In a radiator valve, a 2.96 mm sliding pin is sealed at two places by a 3 x 1.5 O-ring lying in a 5.4 mm counterbore. At each place this part keeps the ring in. It sits in a 7.0 mm bore, 1.5 mm deep, that ends in a step at the ring's counterbore, and its outer face should lie flush. At one of the two places, water pushes the ring against it with 24 N under the 15 bar test, and a spring 7 mm across stands on its outer face with up to 43 N. It must not touch the pin, which strokes 3 mm. Temperatures reach 110 °C. Two go in each valve, so 200,000 are needed a year.

The water's push must be held without help from the spring, so the bush is a press fit: 7.06 mm in a 7.0 mm bore. It needs no thread or clip, and the step sets its depth.

It is 1.5 mm long, which brings it flush and gives the spring a flat seat. A 3.2 mm hole leaves 0.12 mm a side round the pin. That keeps the bush off the sliding surface, while the gap stays small against the ring's 1.5 mm cord.

One end tapers to 6.7 mm over 0.3 mm, to lead it into the bore. The bush is turned, drilled and parted from CW617N bar, the same brass as its housings, so the fit holds as they warm. Tumbling breaks the edges.

CAD program (CadQuery, mm):

```python
"""Seal bush."""

import cadquery as cq

EDGE = 0.3
BUSH_D, BUSH_GRIP, BUSH_LENGTH = 7, 0.06, 1.5
WASHER_BORE = 3.2

# Half section: (radius, z)
BUSH = [
    (WASHER_BORE / 2, BUSH_LENGTH),
    ((BUSH_D - EDGE) / 2, BUSH_LENGTH),
    ((BUSH_D + BUSH_GRIP) / 2, BUSH_LENGTH - EDGE),
    ((BUSH_D + BUSH_GRIP) / 2, 0),
    (WASHER_BORE / 2, 0),
]

result = cq.Workplane("XZ").polyline(BUSH).close().revolve(360, (0, 0, 0), (0, 1, 0))
```
